- Deep surround that carries a round headlight behind a sloping vehicle front and closes the gap to the panel.
- Datum: centre of the lamp's front face, with its axis pointing forward. "Top" means upward, turned 14° toward the vehicle's side.
- Lamp: 72 mm barrel, 0.2 kg. The front of its flange is 14 mm behind the datum.
- The flange has three 4.5 mm holes on a 45 mm radius, at 60°, 180° and 300° from top.
- Panel opening: 112 mm round, along the lamp axis.
- The panel's surface crosses the axis 28 mm ahead and leans back 30° toward top.
- The beam must leave freely; the inside should not glare.
- Weather, washing and vibration from cobbles.
- 400 a year.

Everything but the mouth is round about the lamp axis, so the cup is turned from black ABS bar. At 400 a year this avoids a mould.

The outside is 111.7 mm, which slips into the panel opening and leaves a thin glue gap. At the back, a 72.3 mm bore centres the lamp. Ahead of its face the inside widens to 84 mm, then to 104 mm, so the wall stays out of the beam.

The mouth is sawn at 30° and crosses the axis 28 mm ahead, flush with the panel. It reaches about 60 mm ahead at the bottom, where the wall is still about 3 mm thick.

Three 3.3 mm pilot holes, 13 mm deep, enter from the rear for tapping screws. Their angles avoid the top, where the cup is shortest.

The model, in build123d:

```python
"""Bezel. A deep cup, into whose back the headlight is screwed. Z points forward from the lamp's front face, and +X to the top, where the cup is shortest."""

import math
from build123d import *

EYE_D = 112
LAMP_D = 72
LAMP_SEAT = -14
LAMP_SCREW_R = 45


def outline(corners, inset=0.0, on=Plane.XY):
    """A face within corners (x, y, radius), moved inward all round by inset."""
    spots = [Vector(c[0], c[1]) for c in corners]
    turn = math.copysign(1, sum(a.cross(b).Z for a, b in zip(spots, spots[1:] + spots[:1])))
    ends, arcs = [], []
    for k, (spot, corner) in enumerate(zip(spots, corners)):
        come, go = (spot - spots[k - 1]).normalized(), (spots[(k + 1) % len(spots)] - spot).normalized()
        angle = math.atan2(come.cross(go).Z, come.dot(go))
        leftward = Vector(-come.Y - go.Y, come.X + go.X).normalized()
        spot += leftward * (turn * inset / math.cos(angle / 2))
        radius = max(corner[2] - inset * turn * math.copysign(1, angle), 0) if len(corner) > 2 and corner[2] else 0
        run = radius * abs(math.tan(angle / 2))
        ends.append((spot - come * run, spot + go * run))
        crest = spot + leftward * math.copysign(radius / math.cos(angle / 2) - radius, angle)
        arcs.append([Edge.make_three_point_arc(ends[-1][0], crest, ends[-1][1])] if run > 1e-6 else [])
    edges = [e for k, arc in enumerate(arcs) for e in (*arc, Edge.make_line(ends[k][1], ends[(k + 1) % len(ends)][0]))]
    face = Face(Wire(edges))
    return on * (face if face.normal_at().Z > 0 else -face)


def polar(centre, radius, degrees):
    return centre[0] + radius * math.cos(math.radians(degrees)), centre[1] + radius * math.sin(math.radians(degrees))


def rod(d, start, end):
    way = Vector(end) - Vector(start)
    return Solid.make_cylinder(d / 2, way.length, Plane(start, z_dir=way))


def level(height):
    return Plane.XY.offset(height)


def holes(spots, d, on=Plane.XY, depth=30):
    """Round holes square to a plane, depth to both sides of it."""
    return [rod(d, on.from_local_coords((*spot, -depth)), on.from_local_coords((*spot, depth))) for spot in spots]


LAMP_SCREWS = [polar((0, 0), LAMP_SCREW_R, 60 + 120 * k) for k in range(3)]
BEZEL_OUT = [(EYE_D - 0.3, LAMP_SEAT), (EYE_D - 0.3, 64)]  # diameter and distance ahead of the lamp's face
BEZEL_IN = [(LAMP_D + 0.3, LAMP_SEAT), (LAMP_D + 0.3, 0), (84, 3), (EYE_D - 8, 30), (EYE_D - 6, 64)]
BEZEL_MOUTH = 28
BEZEL_SLANT = 30

with BuildPart() as bezel:
    revolve(outline([(d / 2, z) for d, z in (*BEZEL_OUT, *BEZEL_IN[::-1])], 0, Plane.XZ), axis=Axis.Z)
    split(bisect_by=level(BEZEL_MOUTH).rotated((0, BEZEL_SLANT, 0)), keep=Keep.BOTTOM)
    add(holes(LAMP_SCREWS, 3.3, level(LAMP_SEAT), 13), mode=Mode.SUBTRACT)

result = bezel.part
```
